The balancer of our robot is a tube with compression springs inside. This part closes its lower end and lets the ram out. Take its inner face as zero, with outward positive.

The tube is 220 outside and 209 inside, and ends at +15. A plastic bush guides the ram: its shank is 88 across and 40 long, and must stand 15 inward of the inner face. Its flange, 116 across, lies outside and has three 5.5 holes on a 102 circle. Two springs push outward on the inner face with up to 21.2 kN together, at mean diameters of 183 and 139. The joint to the tube stays closed for life. The hall is damp. 500 a year.

The springs push this floor out of the tube, so it needs a full-strength joint, and nobody has to open it. It is therefore S355, welded in. The tube's wall beside the weld sees 21,200 / (π x 214.5 x 5.5) = 6 MPa.

A spigot of 208.4 mm enters the tube for 15 mm and centres the floor. Behind it a 10 mm rim of the tube's own outside diameter butts against its end, and gives the weld its place. The tube's end is square, so the rim's edge at that joint has a bevel of 5 mm at 45°. A chamfer of 1 mm, like that on the other edges, would leave 4.5 of the wall's 5.5 mm outside the groove. With the bevel only the innermost 0.5 mm of the wall butts against the rim; the first run melts it, and the spigot backs the root.

The total of 25 mm follows from the bush: 40 mm of shank less the 15 that stand inside. It also leaves enough metal for three M5 threads, 13 mm deep. Bending is small: even with all the load on the inner spring's circle it stays below 40 MPa.

A slice of hollow bar wastes little at the 88 mm bore. Spigot and bore are turned in one chucking, so that the bush runs true to the tube.

The model, in OpenSCAD:

```openscad
// Can floor.

$fn = 360;

LEAD_IN = 1;
PITCH = 0.8;  // M5
CAN_D = 220;
CAN_WALL = 5.5;
CAN_X = [88, 740];
CAN_FLOOR_X = 725;
CAN_FLOOR_T = 25;
BUSH_D = 88;
BUSH_CIRCLE = 102;
WELD_BEVEL = 5;  // at 45 degrees, on the rim; the tube's end is square, and butts on the 0.5 that is left of its wall

CAN_SPIGOT_D = CAN_D - 2 * CAN_WALL - 0.6;
rim = CAN_D / 2;
joint = CAN_X[1] - CAN_FLOOR_X;

module circle_of(count, diameter, start = 0, z = 0) {
    for (k = [0 : count - 1])
        rotate([0, 0, start + 360 * k / count])
            translate([diameter / 2, 0, z])
                children();
}

// A drilled and tapped hole. Its place is its mouth, with z out of the metal.
module tapped(d, depth, pitch) {
    r = d / 2;
    core = (d - pitch) / 2;
    deep = depth + 3 * pitch;
    rotate_extrude()
        polygon([
            [0, -deep - core / tan(59)],
            [core, -deep],
            [core, -depth],
            [r, -depth],
            [r, 1],
            [0, 1]
        ]);
}

module blank() {
    bore = BUSH_D / 2;
    spigot = CAN_SPIGOT_D / 2;
    rotate_extrude()
        polygon([
            [bore, LEAD_IN],
            [bore + LEAD_IN, 0],
            [spigot - LEAD_IN, 0],
            [spigot, LEAD_IN],
            [spigot, joint],
            // weld groove
            [rim - WELD_BEVEL, joint],
            [rim, joint + WELD_BEVEL],
            [rim, CAN_FLOOR_T - LEAD_IN],
            [rim - LEAD_IN, CAN_FLOOR_T],
            [bore + LEAD_IN, CAN_FLOOR_T],
            [bore, CAN_FLOOR_T - LEAD_IN]
        ]);
}

difference() {
    blank();
    // bush screws
    circle_of(3, BUSH_CIRCLE, 60, CAN_FLOOR_T)
        tapped(5, 13, PITCH);
}
```
